Two small drives on a robot's water monitor each pass their motor's turning to a parallel shaft 38 mm away, at the same speed, and one gear must fit all four shafts. Every shaft end is 8 mm in diameter with a flat 3.5 mm from its centre. In the tighter drive, distances count from the face of a 608 bearing, whose inner ring is 12.5 mm outside and takes the gear's end. A wall stands from 0 to 2 mm, with holes of 15 and 14 mm for the two gears; screw heads rise 3 mm from it, no nearer than 8.15 mm to a shaft's centre; the room behind ends at 17 mm and is 41.5 mm across. On the bearing's shaft a thin M8x1 nut, sunk in a recess of the room's end, clamps the gear against the inner ring; its thread starts at 15 mm. The highest torque is 1.5 N m at 224 rpm, in grease. That makes 200 gears a year.

Equal speed at 38 mm centres needs a 38 mm pitch circle on both gears. Module 1 gives 38 teeth and a 40 mm outside diameter, which fits the 41.5 mm room. The tooth force is 1.5 / 0.019 = 79 N; on a 6 mm face that is about 35 MPa, little for C45.

The length is stepped to suit the wall. A nose 12 mm across and 3 mm long passes either hole and touches only the bearing's inner ring. A 16 mm hub, 7 mm long, just clears the screw heads, carries the teeth past them, and gives an M4 set screw its place over the shaft's flat. The whole gear is 16 mm long: it covers the first 1 mm of the nut's thread, so that the nut clamps it, and stops 1 mm short of the room's end.

Blanks are turned and reamed, then hobbed on their bore so that the teeth run true to the shaft.

The model, in CadQuery:

```python
"""Spur gear."""

from math import acos, cos, degrees, pi, radians, sin, tan
import cadquery as cq

SHAFT_D = 8
SPUR_MODULE, SPUR_TEETH, SPUR_NOSE, SPUR_HUB, SPUR_FACE = 1, 38, (12, 3), (16, 7), 6


def polar(r, angle):
    return (r * cos(radians(angle)), r * sin(radians(angle)))


def gear_outline(plane, module, teeth, backlash):
    """An involute gear of 20 degrees with a tooth on +x."""
    pressure = radians(20)
    pitch_r = module * teeth / 2
    base_r, root_r, tip_r = pitch_r * cos(pressure), pitch_r - 1.25 * module, pitch_r + module
    involute = lambda angle: tan(angle) - angle
    half = lambda r: degrees(pi / 2 / teeth - backlash / 2 / pitch_r + involute(pressure) - involute(acos(min(base_r / r, 1))))
    radii = [base_r + (tip_r - base_r) * k / 4 for k in range(5)]
    wire = plane.moveTo(*polar(root_r, -half(base_r)))
    for k in range(teeth):
        a, b = 360 * k / teeth, 360 * (k + 1) / teeth
        wire = (
            wire.lineTo(*polar(base_r, a - half(base_r)))
            .spline([polar(r, a - half(r)) for r in radii[1:]], includeCurrent=True)
            .threePointArc(polar(tip_r, a), polar(tip_r, a + half(tip_r)))
            .spline([polar(r, a + half(r)) for r in radii[-2::-1]], includeCurrent=True)
            .lineTo(*polar(root_r, a + half(base_r)))
            .threePointArc(polar(root_r, (a + b) / 2), polar(root_r, b - half(base_r)))
        )
    return wire.close()


SPUR_BACKLASH = 0.08
SPUR_TEETH_Z = SPUR_NOSE[1] + SPUR_HUB[1]
SPUR_SCREW_Z = SPUR_NOSE[1] + SPUR_HUB[1] / 2

nose = cq.Workplane("XY").circle(SPUR_NOSE[0] / 2).extrude(SPUR_NOSE[1]).faces("<Z").edges().chamfer(0.3)
hub = (
    cq.Workplane("XY", origin=(0, 0, SPUR_NOSE[1]))
    .circle(SPUR_HUB[0] / 2)
    .extrude(SPUR_HUB[1])
    .faces("<Z")
    .edges()
    .chamfer(0.3)
)
teeth = gear_outline(
    cq.Workplane("XY", origin=(0, 0, SPUR_TEETH_Z)), SPUR_MODULE, SPUR_TEETH, SPUR_BACKLASH
).extrude(SPUR_FACE)

# Shaft bore, chamfered at both ends
gear = (
    teeth.union(hub)
    .union(nose)
    .faces(">Z")
    .workplane(origin=(0, 0, 0))
    .hole(SHAFT_D)
    .edges(cq.selectors.RadiusNthSelector(0))
    .chamfer(0.3)
)

# Set screw hole through one side of the hub
screw = cq.Workplane("YZ", origin=(0, 0, SPUR_SCREW_Z)).circle(4 / 2).extrude(SPUR_HUB[0])

result = gear.cut(screw)
```
